Between the leading edge and the spar, a drone's outer wing has a thin skin that needs support halfway along a long bay. The next supports are 470 mm inboard and about 410 mm outboard. At this station the chord is 244 mm. Measured from the leading edge, the spar's front face is at 75.5 mm, and a strip inside the leading edge reaches back 12 mm.

The section's top rises to 23.9 mm above the chord line at 80 mm; its lowest point is 7.1 mm below it at 41 mm. Skins are 0.9 mm thick. At the highest flight load the air pulls on this part with about 60 N, spread along its edges. Weight matters. 300 a year cover both wings.

The load is small and lies in the plane of the rib, so a flat plate is enough. I laser-cut it from 4 mm plywood and seal it. The edge is wide enough to glue to a 0.9 mm skin, and the same flat rib fits either wing.

It starts 12.5 mm behind the leading edge, clear of the strip there, and ends 0.1 mm from the spar, to which it's bonded. Its edges follow the skins 0.15 mm inside them, which leaves room for glue.

A slot 24 mm long and 12 mm high takes out the middle, where the plate does little. About 5 mm of wood or more stays above and below it, which is ample for 60 N spread over both edges.

The model, in CadQuery:

```python
"""Wing nose rib."""

import math
import cadquery as cq

SKIN = 0.9
BOND = 0.15
PLY = 4
NOSE_LAP = 12
BOOM_Y, BOOM_HALF = 510, 30

SPAN = 3500
ROOT_CHORD = 325
TIP_CHORD = 198
SWEEP = 78
PANEL_SPAN = SPAN / 2 - BOOM_Y - BOOM_HALF
SPAR = 0.33  # share of the chord
WEB = 10  # the spar's thickness
NOSE_RADIUS = 0.016  # the least, as a share of the chord

# Each side is a crest (place and height as shares of the chord) that runs out in a straight wedge of that slope.
UPPER = (0.33, 0.098, 0.2)
LOWER = (0.17, 0.029, 0.025)
WEDGE = 70
AILERON_HORN = 772

edge = SWEEP * AILERON_HORN / PANEL_SPAN
chord = ROOT_CHORD + (TIP_CHORD - ROOT_CHORD) * AILERON_HORN / PANEL_SPAN
trailing_sweep = math.atan2(SWEEP + TIP_CHORD - ROOT_CHORD, PANEL_SPAN)


def foil_side(shape, side, wall):
    """One side of the wing's section, from the leading edge aft to the wedge, a wall inside the skin."""
    place, height, slope = shape
    crest, high, wedge = place * chord, height * chord, chord - WEDGE
    slope *= math.cos(trailing_sweep)
    foot, run = SKIN + slope * WEDGE, wedge - crest
    front = cq.Edge.makeBezier([
        cq.Vector(0, 0),
        cq.Vector(0, 0.52 * high),
        cq.Vector(min(0.4 * crest, 0.4 * high ** 2 / (NOSE_RADIUS * chord)), high),
        cq.Vector(crest, high),
    ])
    back = cq.Edge.makeBezier([
        cq.Vector(crest, high),
        cq.Vector(crest + 0.35 * run, high),
        cq.Vector(wedge - 0.3 * run, foot + 0.3 * run * slope),
        cq.Vector(wedge, foot),
    ])
    spots = [(front, (k / 10) ** 2) for k in range(10)] + [(back, k / 8) for k in range(9)]
    points = []
    for curve, t in spots:
        p, d = curve.positionAt(t), curve.tangentAt(t)
        points.append(cq.Vector(edge + p.x + d.y * wall, side * (p.y - d.x * wall)))
    steps = [place * t if curve is front else place + (0.72 - place) * t for curve, t in spots]
    ways = [
        cq.Vector(0, side) * (front.Length() / place),
        cq.Vector(1, -side * slope).normalized() * (back.Length() / (0.72 - place)),
    ]
    return cq.Edge.makeSpline(points, tangents=ways, parameters=steps, scale=False)


# the rib's edge lies inside the surface by skin and glue line
upper = foil_side(UPPER, 1, SKIN + BOND)
lower = foil_side(LOWER, -1, SKIN + BOND)
outline = cq.Wire.assembleEdges([upper, cq.Edge.makeLine(upper.endPoint(), lower.endPoint()), lower])

# from the nose skin's lap to just ahead of the spar
start = edge + NOSE_LAP + 0.5
end = edge + SPAR * chord - WEB / 2 - 0.1
band = cq.Workplane("XY").box(end - start, 200, 3 * PLY, centered=(False, True, True)).translate((start, 0, 0))

lightening = (
    cq.Workplane("XY")
    .moveTo(edge + 0.14 * chord, 0.025 * chord)
    .slot2D(0.1 * chord, 0.05 * chord)
    .extrude(PLY)
)

result = (
    cq.Workplane("XY")
    .newObject([outline])
    .toPending()
    .extrude(PLY)
    .intersect(band)
    .cut(lightening)
)
```
